Design the feed screw of a size 22 mincer: at least 70 kg/h at 100 rpm, turning anticlockwise seen from the knife end. Datum is the front face of the thrust washer (45 mm across, 3 thick).

Forward of it: a 70 mm bore with shallow flutes, plain for the first 10 mm, where juice must be held back. Meat drops in through a 51 mm throat centred at 45. A knife stud screws in on the axis: M16 × 2, right hand, with a collar 22 across whose back sits at 100 and whose front carries the knife at 104. The thread reaches 29 behind the collar.

Behind it: a bronze bush, 24.95 bore, ending at 37, then the drive's 17 mm square socket from 45 to 69.

It carries 40 N m and 3.8 kN of thrust, in cold meat, with daily hand washing and oiling. Price matters. 3,000 a year.

Cutting this screw from bar would turn most of the metal into chips, so it is sand cast in grey iron, turned on its tips and journal, and tinned. It draws from two half cores because every cross-section is convex: a 28 mm core merging into one thick, tapered flight.

The flight is left-handed, to push forward, and 69 mm across. Its pitch closes from over 30 mm below the throat to 16 at the nose, which packs the meat. The last turn holds about 34 cm³; at an assumed 40% delivery that makes 82 kg/h, still to be tested. A 6 mm disc closes the plain end of the bore.

The journal is 24.8 mm, and the tail a square milled to 16.8 mm: 40,000 / (0.208 × 16.8³) = 41 MPa, which iron carries. About 0.03 mm of tin on each face makes it 16.86, which leaves 0.14 mm of play in the drive's 17 mm socket; a full 17 mm square would come to 17.06 and not enter. The nose is tapped 35 deep, with a 3 mm recess that centres the stud's collar. Cutting torque tightens that thread.

The part in CadQuery (millimetres):

```python
"""Auger. The worm, turned on its crest, with its journal and drive square, tapped at the nose for the stud."""

import cadquery as cq
from math import cos, radians, sin

COLLAR_D = 22
COLLAR_SEAT = 3
STUD_THREAD = 16
STUD_PITCH = 2
AUGER_D, AUGER_CORE_D, AUGER_L, DISC_T, DISC_EDGE, DISC_FLARE, FLARE_L = 69, 28, 103, 6, 1.5, 16, 30
FRONT_PITCH, PITCH_GROWTH = 16, 0.8  # n turns from the nose take FRONT_PITCH * n + PITCH_GROWTH * n ** 3
ROOT_ANGLE, FLANKS_D = 100, 81  # the core lies bare over this angle of a turn; where the flanks would meet above the crest
NOSE_D, NOSE_L = 30, 6  # the flight ends on a tangent to the nose, where it is still thick
JOURNAL_D, JOURNAL_L = 24.8, 43  # 0.1 of play once it is tinned and the bush pressed in
DRIVE_SQUARE, DRIVE_L = 16.8, 22  # enters the gearmotor's 17 mm socket with 0.14 of play once it is tinned
TAP_DEPTH, TAP_DRILL_DEPTH = 35, 40


def turned(*outline):
    """A solid of revolution about Z, from (diameter, height) corners."""
    return cq.Workplane("XZ").polyline([(d / 2, z) for d, z in outline]).close().revolve(360, (0, 0), (0, 1))


def rod(d, start, end):
    return turned((0, start), (d, start), (d, end), (0, end))


def worm_stations():
    """Every 15 degrees of the left-hand flight: z, the crest's direction, the core's radius and the lobe's offset from the axis."""
    z, turns = 0, 0
    while z < AUGER_L - DISC_T:
        z = FRONT_PITCH * turns + PITCH_GROWTH * turns ** 3
        root = AUGER_CORE_D / 2 + DISC_FLARE * max(1 - (AUGER_L - DISC_T - z) / FLARE_L, 0) ** 3
        yield z, 90 - 360 * turns, root, (FLANKS_D / 2 - root) / (1 + cos(radians(ROOT_ANGLE / 2)))
        turns += 15 / 360


def worm():
    """Flight and rear disc with their crest still on, from the nose at z = 0. Every cross-section is convex, so the tapered flanks draw from a split mould."""
    c, s = cos(radians(ROOT_ANGLE / 2)), sin(radians(ROOT_ANGLE / 2))
    sections = []
    for z, angle, root, lobe in worm_stations():
        flight = FLANKS_D / 2 - lobe
        section = (
            cq.Workplane("XY")
            .transformed(offset=(0, 0, z), rotate=(0, 0, angle))
            .moveTo(-root * c, root * s)
            .threePointArc((-root, 0), (-root * c, -root * s))
            .lineTo(lobe - flight * c, -flight * s)
            .threePointArc((lobe + flight, 0), (lobe - flight * c, flight * s))
            .close()
        )
        sections.append(section.val())
    screw = cq.Workplane(obj=cq.Solid.makeLoft(sections))

    # the flight's raked end
    nose = cq.Workplane("XY").center(FLANKS_D, 0).slot2D(2 * FLANKS_D + NOSE_D, NOSE_D).extrude(NOSE_L, both=True)
    rake = (
        cq.Workplane("XY")
        .center(0, -NOSE_D / 6)
        .rect(2 * FLANKS_D, FLANKS_D, centered=(True, False))
        .extrude(NOSE_L, both=True)
        .cut(nose)
    )
    return screw.cut(rake).union(rod(FLANKS_D + 1, AUGER_L - DISC_T, AUGER_L))


square, end = AUGER_L + JOURNAL_L, AUGER_L + JOURNAL_L + DRIVE_L
auger = (
    worm()
    .intersect(turned((0, -1), (AUGER_D, -1), (AUGER_D, AUGER_L - DISC_EDGE), (AUGER_D - 4 * DISC_EDGE, AUGER_L + DISC_EDGE), (0, AUGER_L + DISC_EDGE)))
    .union(turned((0, AUGER_L), (JOURNAL_D, AUGER_L), (JOURNAL_D, end - 3), (JOURNAL_D - 6, end), (0, end)))
    .cut(cq.Workplane("XY", origin=(0, 0, square)).circle(JOURNAL_D).rect(DRIVE_SQUARE, DRIVE_SQUARE).extrude(DRIVE_L))
    .cut(turned((0, 0), (COLLAR_D + 0.2, 0), (COLLAR_D + 0.2, COLLAR_SEAT), (STUD_THREAD, COLLAR_SEAT), (STUD_THREAD, TAP_DEPTH),
                (STUD_THREAD - STUD_PITCH, TAP_DEPTH), (STUD_THREAD - STUD_PITCH, TAP_DRILL_DEPTH), (0, TAP_DRILL_DEPTH)))
)

result = auger
```
